- Middle length of a UAV's right wing, from y 305 to 515 out from the centreline. 50 a year.
- Leading edge: x 0, z 130; x aft; mm. Flat-bottomed section, 10% thick, chord 233 inboard and 221 outboard.
- Inboard segment: two 2 x 8 pins at x 9 and 165. The outer segment is bonded on at y 515.
- Carbon tubes along the span: 12 mm at x 58, z 134, ending at y 400, which must not slide further out; 8 mm at x 73, z 134.5, right through; 4 mm at x 133, z 132, from y 310 outward.
- Aileron from y 381 outward, hinged at x 151.5, z 131.3, on 25 x 20 x 0.3 leaves at y 402 and 485.
- Its servo (22.8 x 12.2 case, shaft along the span) has its arm at y 510, 60 ahead of the hinge, under a 47.5 x 37 x 1.5 flush cover with two 2.2 tapping screws. Its lead comes from the inboard segment at x 89, z 134.
- Load in a 3 g pull-up: 5.5 N m at y 400; servo pull 13 N.
- Sun, 40 °C.

From y 400 outward the 8 mm tube can carry the 5.5 N m alone, at 160 MPa. Inboard of that the segment has to pass the moment on to the 12 mm tube, as only plastic ties the two. Even if the shell took all of it, its 24 000 mm⁴ would keep the stress across the layers to about 3 MPa, and printed ASA holds 15 or more. That suits a 0.9 mm ASA skin, printed standing on the inboard rib with the tube bores upright.

Each tube runs in a sleeve tied to both skins by a web. Two more webs, at x 100 and 185, keep the thin skin from buckling. The sleeves and the web at x 100 have windows with pointed ends, which save mass and print without support. Above the 12 mm tube's end its bore narrows in a cone, which leaves a lip that stops the tube.

The servo's bay opens at the outboard end, which is the top of the print, and its inboard end climbs at 45°. So it needs no support either. The rib beside the aileron also grows out of both skins on slopes. Flat blocks ahead of the hinge line hold the leaves.

The part in FreeCAD (millimetres):

```python
"""Right wing middle."""

import math

import FreeCAD as App
import Part
from FreeCAD import Vector

WALL = 0.9
RIB = 0.9  # end ribs printed with a segment, three layers thick
SLIP = 0.3  # a bore over its carbon tube
GLUE = 0.1  # bond line
PIN_D, PIN_L, PIN_SUNK = 2, 8, 0.4  # carbon pins that line up glued pieces, and the spare depth at each end of their holes
WINDOW_PITCH, WINDOW_POST, WINDOW_POINT, WEB_WINDOW_H = 55, 7, 1.3, 11  # lightening windows in sleeves and webs; their pointed ends print without support
FAR = 400  # reaches past any section
HALF_SPAN, WING_Z = 800, 130
CENTRE_CHORD, WING_TAPER = 249.5, 0.055
CENTRE_DROP, WASHOUT = 11, 0.012  # the trailing edge lies this far under the leading edge, and rises outward
WING_FOIL = ((0.165, 0.24, 0.185, 0.16), (-0.115, -0.03, -0.04, -0.01))  # upper and lower shape terms of a 10% flat-bottomed section
EDGE_T = 0.9  # trailing edges are two beads thick
ROOT_RIB = 3
WING_SPLITS = [305, 515]
# carbon tubes along the span: x, z, diameter, start, length
MAIN_SPAR = (58, 134, 12, -400, 800)
PANEL_SPAR = (73, 134.5, 8, 250, 450)
AILERON_SPAR = (133, 132, 4, 310, 390)
MIDDLE_WEB_X, TRAILING_WEB_X = 100, 185  # with the webs at the tubes they leave no flat of skin over 42 wide where the wing is deep
MIDDLE_WINDOWS = [(312, 384), (312, 460)]
WING_PIN_XS = (9, 165)
AILERON_Y0 = 380
AILERON_X, AILERON_Z, AILERON_HORN_Y = 151.5, 131.3, 510
AILERON_LEAVES = (-108, -25)
RUDDER_SWEEP = 14.5
THROW = 20
HINGE_GAP = 1.2
LEAF_L, LEAF_W, LEAF_T, LEAF_POCKET_T, LEAF_RAMP = 25, 20, 0.3, 2.4, 25
SERVO_REACH = 60
ARM_R = 14
AILERON_HORN_R = 24
SERVO_L = 22.8
SERVO_W = 12.2
SERVO_EARS = 32.3
SERVO_EAR_T = 2.5
SERVO_UP = 6.8
SERVO_DOWN = 15.9
SERVO_AXIS = 6.1
SERVO_COLLAR = 4
SERVO_SPLINE_H = 3
SERVO_ARM_T = 1.5
SERVO_MID = SERVO_L / 2 - SERVO_AXIS
SERVO_ARM_Z = SERVO_UP + SERVO_COLLAR + SERVO_SPLINE_H + 1.2 - SERVO_ARM_T / 2
BAY_HALF, BAY_FOOT = SERVO_W / 2 + GLUE, -SERVO_ARM_Z - SERVO_DOWN - GLUE
LEAD_WAY_W = 6  # a servo connector passes on edge
COVER_W = 37
COVER_Y1 = 5
COVER_SCREW_X = 15.3
COVER_SCREW_Y = -21.5
COVER_SLOT_W = 3.4
TAPPING_L = 9.5
TAPPING_PILOT = 1.7
AFT, SPAN, UP = Vector(1, 0, 0), Vector(0, 1, 0), Vector(0, 0, 1)
AILERON_HINGE = Vector(AILERON_X, AILERON_HORN_Y, AILERON_Z)
BAY_PLACE = AILERON_HINGE + Vector(-SERVO_REACH + SERVO_MID, 0, 0)


def tan(degrees):
    return math.tan(math.radians(degrees))


def brick(x0, x1, y0, y1, z0, z1):
    return Part.makeBox(x1 - x0, y1 - y0, z1 - z0, Vector(x0, y0, z0))


def rod(start, along, d, length):
    return Part.makeCylinder(d / 2, length, Vector(*start), along)


def prism(points, along):
    return Part.Face(Part.makePolygon(points + points[:1])).extrude(along)


def side_prism(outline, y0, y1):
    """An outline in x and z, drawn out along y."""
    return prism([Vector(x, y0, z) for x, z in outline], Vector(0, y1 - y0, 0))


def plan_prism(outline, z0, z1):
    """An outline in x and y, drawn out along z."""
    return prism([Vector(x, y, z0) for x, y in outline], Vector(0, 0, z1 - z0))


def front_prism(outline, half):
    """An outline in y and z, drawn out along x."""
    return prism([Vector(-half, y, z) for y, z in outline], Vector(2 * half, 0, 0))


def curve(point, t0, t1, steps):
    """A spline through point(t), with its true direction at both ends."""
    ts, dt = [t0 + (t1 - t0) * k / steps for k in range(steps + 1)], (t1 - t0) / steps * 1e-3
    points = [point(t) for t in ts]
    first = (point(t0 + dt) - point(t0)) * 1e3
    last = (point(t1) - point(t1 - dt)) * 1e3
    poles = [points[0], points[0] + first * (1 / 3), *points[1:-1], points[-1] - last * (1 / 3), points[-1]]
    # relax the inner poles until the cubic passes through every point
    for _ in range(50):
        for k in range(1, steps):
            before, after = poles[k], poles[k + 2]
            if k == 1:
                poles[k + 1] = (points[k] * 12 - before * 3 - after * 2) * (1 / 7)
            elif k == steps - 1:
                poles[k + 1] = (points[k] * 12 - before * 2 - after * 3) * (1 / 7)
            else:
                poles[k + 1] = (points[k] * 6 - before - after) * (1 / 4)
    spline = Part.BSplineCurve()
    spline.buildFromPolesMultsKnots(poles, [4] + [1] * (steps - 1) + [4], [float(k) for k in range(steps + 1)], False, 3)
    return spline.toShape()


def pin_holes(places):
    return [rod((p.x, p.y - PIN_L / 2 - PIN_SUNK, p.z), SPAN, PIN_D + 2 * GLUE, PIN_L + 2 * PIN_SUNK) for p in places]


def wing_chord(y):
    return CENTRE_CHORD - WING_TAPER * y


def skin_z(y, x, side):
    """Height of the upper (side 1) or lower (-1) skin at x."""
    chord = wing_chord(y)
    f = min(max(x / chord, 0), 1)
    shape = sum(term * math.comb(3, k) * f**k * (1 - f) ** (3 - k) for k, term in enumerate(WING_FOIL[side < 0]))
    return WING_Z + (WASHOUT * y - CENTRE_DROP + side * EDGE_T / 2) * f + chord * math.sqrt(f) * (1 - f) * shape


def mean_z(y, x):
    return (skin_z(y, x, 1) + skin_z(y, x, -1)) / 2


def foil(y, wall=0.0, nose=3):
    """The section's outline or, with a wall, that of the room inside it, which leaves nose and trailing edge solid."""
    chord = wing_chord(y)

    def point(t, side):
        x = chord * t * t
        slope = (skin_z(y, x + 0.01, side) - skin_z(y, x, side)) / 0.01
        return Vector(x, y, skin_z(y, x, side) - side * wall * math.hypot(1, slope))

    t0, t1 = (math.sqrt(nose / chord) if wall else 0), 1
    while wall and point(t1, 1).z - point(t1, -1).z < 0.6:
        t1 -= 0.001
    upper = curve(lambda t: point(t, 1), t0, t1, 8)
    lower = curve(lambda t: point(t, -1), t0, t1, 8)
    edges = [upper, Part.LineSegment(point(t1, 1), point(t1, -1)).toShape(), lower]
    if wall:
        edges.append(Part.LineSegment(point(t0, -1), point(t0, 1)).toShape())
    return Part.Wire(edges)


def panel(y0, y1, wall=0.0):
    return Part.makeLoft([foil(y0, wall), foil(y1, wall)], True, True)


def spar_bore(spar):
    x, z, d, start, length = spar
    return rod((x, start - 0.5, z), SPAN, d + SLIP, length + 1)


def pointed_slot(length, high, half):
    """A slot along y with pointed ends, drawn out along x."""
    end, flat = length / 2, length / 2 - WINDOW_POINT * high / 2
    return front_prism([(-end, 0), (-flat, -high / 2), (flat, -high / 2), (end, 0), (flat, high / 2), (-flat, high / 2)], half)


def window_row(x, z, span):
    """Length and places of the lightening windows between two stations."""
    count = round((span[1] - span[0]) / WINDOW_PITCH)
    pitch = (span[1] - span[0]) / count
    return pitch - WINDOW_POST, [Vector(x, span[0] + pitch * (k + 0.5), z) for k in range(count)]


def spar_web(spar, y0, y1, light):
    """The sleeve round a tube and the web that ties it to both skins. light: the span over which the sleeve's front and rear quarters have windows."""
    x, z = spar[:2]
    d = spar[2] + SLIP + 2 * WALL
    sleeve = rod((x, y0, z), SPAN, d, y1 - y0)
    length, places = window_row(x, z, light)
    quarters = [pointed_slot(length, 0.75 * d, d).common(side_prism([(side, -1), (side * d, -d), (side * d, d), (side, 1)], -length, length)) for side in (-1, 1)]
    sleeve = sleeve.cut([quarter.translated(place) for place in places for quarter in quarters])
    return [sleeve, brick(x - WALL / 2, x + WALL / 2, y0, y1, z - 30, z + 30)]


def rib_window(x0, x1, y, z, high):
    """A slot through the rib at y, for leads and for lightness."""
    r, reach = high / 2, ROOT_RIB + 0.5
    a, b, y0 = x0 + r, x1 - r, y - reach
    outline = Part.Wire([
        Part.LineSegment(Vector(a, y0, z - r), Vector(b, y0, z - r)).toShape(),
        Part.Arc(Vector(b, y0, z - r), Vector(x1, y0, z), Vector(b, y0, z + r)).toShape(),
        Part.LineSegment(Vector(b, y0, z + r), Vector(a, y0, z + r)).toShape(),
        Part.Arc(Vector(a, y0, z + r), Vector(x0, y0, z), Vector(a, y0, z - r)).toShape(),
    ])
    return Part.Face(outline).extrude(Vector(0, 2 * reach, 0))


def behind_hinge(x, y0):
    return brick(x, FAR, y0, FAR, -40, 40).translated(AILERON_HINGE)


def leaf_pockets(leaves):
    """A flat block round each leaf. It grows out of the hinge's wall from the print bed's side, which is inboard."""
    deep, half = LEAF_L / 2 + 1.6, LEAF_W / 2 + 1.6
    outline = [(0, half), (-deep, half), (-deep, -half), (0, -half - LEAF_RAMP)]
    return [plan_prism(outline, -LEAF_POCKET_T / 2, LEAF_POCKET_T / 2).translated(AILERON_HINGE + Vector(0, y, 0)) for y in leaves]


def leaf_slots(leaves):
    return [brick(-LEAF_L / 2 - GLUE, LEAF_L / 2 + GLUE, y - LEAF_W / 2 - 0.3, y + LEAF_W / 2 + 0.3, -LEAF_T / 2 - GLUE, LEAF_T / 2 + GLUE).translated(AILERON_HINGE) for y in leaves]


def arm_lean():
    """The arm leans forward by half the pushrod's slope, which makes both throws alike; in radians."""
    return math.atan((AILERON_HORN_R - ARM_R) / SERVO_REACH) / 2


def bay_slope(back, *zs):
    """The inboard end of a bay climbs from the lower skin to the servo's foot at 45 degrees, so that it prints either way up."""
    return [(BAY_FOOT - back - BAY_HALF + z, z) for z in zs]


def bay_block():
    """The block that holds the servo. As it is printed, it grows out of the lower skin."""
    high, end, back = 16, COVER_Y1 + RIB, 2
    wing = [(end, BAY_HALF + RIB), (end, -high), *bay_slope(back, -high, BAY_HALF + RIB)]
    return front_prism(wing, COVER_W / 2 + RIB).translated(BAY_PLACE)


def bay_cuts():
    """Room for the servo's case, ears, arm and lead, the cover's recess, and the pilot holes for its screws.
    None needs support, as the bay is open at the segment's outboard end, which is the top of the print."""
    case, ears, axis = SERVO_L / 2 + GLUE, SERVO_EARS / 2 + 0.2, -SERVO_MID
    floor, eaves = -SERVO_ARM_Z - 0.2, -SERVO_ARM_Z + SERVO_EAR_T + 0.2
    ridge = eaves + (ears - case + 1) / tan(45 - RUDDER_SWEEP)  # the ears' slot has a pitched roof as it is printed
    swing = math.asin(AILERON_HORN_R * math.sin(math.radians(THROW)) / ARM_R) + arm_lean()
    sweep = BAY_HALF * math.tan(swing) + 2.7 / math.cos(swing)
    inboard, outboard = BAY_FOOT - 20, COVER_Y1 + 0.2
    cuts = [brick(-case, case, inboard, outboard, -20, BAY_HALF),
            brick(axis - sweep, axis + sweep, -COVER_SLOT_W / 2, outboard, -20, 0),
            plan_prism([(-ears, floor), (ears, floor), (ears, eaves), (case - 1, ridge), (1 - case, ridge), (-ears, eaves)], -20, BAY_HALF),
            brick(-COVER_W / 2 - 0.2, COVER_W / 2 + 0.2, inboard, outboard, -20, -BAY_HALF)]
    slope = front_prism([(FAR, 20), (FAR, -20), *bay_slope(0, -20, 20)], FAR)
    cuts = [cut.common(slope) for cut in cuts]
    near, far = 1 - case, 1 - case - LEAD_WAY_W
    cuts += [plan_prism([(near, inboard), (far, inboard), (far, BAY_FOOT + 2.5), (near, BAY_FOOT + 2.5 + LEAD_WAY_W)], -BAY_HALF, BAY_HALF),
             *(rod((x, COVER_SCREW_Y, -BAY_HALF - 1), UP, TAPPING_PILOT, TAPPING_L + 0.5) for x in (-COVER_SCREW_X, COVER_SCREW_X))]
    return [cut.translated(BAY_PLACE) for cut in cuts]


def pin_bosses(places):
    """Blocks from skin to skin, one round each pin."""
    half, reach = PIN_D / 2 + 1.5, PIN_L / 2 + 1.5
    return [brick(p.x - half, p.x + half, p.y - reach, p.y + reach, p.z - 12, p.z + 12) for p in places]


def wing_pins(xs, y):
    return [Vector(x, y, mean_z(y, x)) for x in xs]


WING_PIN_PLACES = wing_pins(WING_PIN_XS, WING_SPLITS[0])


def wing_rib_windows(y):
    return [rib_window(18, 46, y, 134, 9), rib_window(81, MIDDLE_WEB_X - 2, y, 134, 12), rib_window(MIDDLE_WEB_X + 4, 126, y, 133, 9)]


def plain_web(x, y1=HALF_SPAN):
    """A wall from skin to skin, which keeps both from buckling."""
    return brick(x, x + WALL, 0, y1, 0, FAR)


def middle_web(light):
    """The web between the tubes, with windows over that span."""
    length, places = window_row(MIDDLE_WEB_X, mean_z(sum(light) / 2, MIDDLE_WEB_X), light)
    return plain_web(MIDDLE_WEB_X).cut([pointed_slot(length, WEB_WINDOW_H, 2 * WALL).translated(place) for place in places])


def aileron_gable():
    """The rib at the aileron's inboard end grows out of both skins as it is printed."""
    high = 12
    hinge, edge = (Vector(x, AILERON_Y0 - RIB, mean_z(AILERON_Y0, x)) for x in (AILERON_X - HINGE_GAP, wing_chord(AILERON_Y0)))
    gable = front_prism([(-high, high), (0, 0), (-high, -high), (RIB, -high), (RIB, high)], (edge - hinge).Length / 2)
    place = App.Placement((hinge + edge) * 0.5, App.Rotation(AFT, edge - hinge))
    return gable.transformed(place.toMatrix())


def make_right_wing_middle():
    y0, y1 = WING_SPLITS
    spar_x, spar_z, spar_d, spar_start, spar_length = MAIN_SPAR
    start, spar_end, bore = AILERON_Y0 - AILERON_HORN_Y, spar_start + spar_length, (spar_d + SLIP) / 2

    room = panel(y0 + RIB, y1 + 1, WALL)
    room = room.cut([*spar_web(MAIN_SPAR, 0, spar_end + 0.5 + WALL, MIDDLE_WINDOWS[0]), *spar_web(PANEL_SPAR, 0, HALF_SPAN, MIDDLE_WINDOWS[1]), *spar_web(AILERON_SPAR, 0, HALF_SPAN, MIDDLE_WINDOWS[1])])
    room = room.cut([middle_web(MIDDLE_WINDOWS[1]), plain_web(TRAILING_WEB_X, FAR), aileron_gable(), *pin_bosses(WING_PIN_PLACES)])
    room = room.cut([behind_hinge(-HINGE_GAP / 2 - RIB, start - RIB), *leaf_pockets(AILERON_LEAVES), bay_block()])
    room = room.cut(brick(AILERON_X - HINGE_GAP / 2 - RIB, AILERON_X - HINGE_GAP / 2 + 0.2, 0, FAR, 0, FAR))

    segment = panel(y0, y1)
    segment = segment.cut(room.Solids)
    segment = segment.cut([behind_hinge(-HINGE_GAP / 2, start), *leaf_slots(AILERON_LEAVES)])
    segment = segment.cut([spar_bore(MAIN_SPAR), spar_bore(PANEL_SPAR), spar_bore(AILERON_SPAR), *wing_rib_windows(y0)])
    segment = segment.cut(Part.makeCone(bore, 0, bore, Vector(spar_x, spar_end + 0.5, spar_z), SPAN))  # leaves a lip that stops the spar
    segment = segment.cut(rib_window(TRAILING_WEB_X - 12, TRAILING_WEB_X + 8, y0, mean_z(y0, TRAILING_WEB_X), 3))  # airs the two rear cells
    segment = segment.cut([*bay_cuts(), *pin_holes(WING_PIN_PLACES)])
    return segment.removeSplitter()


result = make_right_wing_middle()
Part.show(result)
```
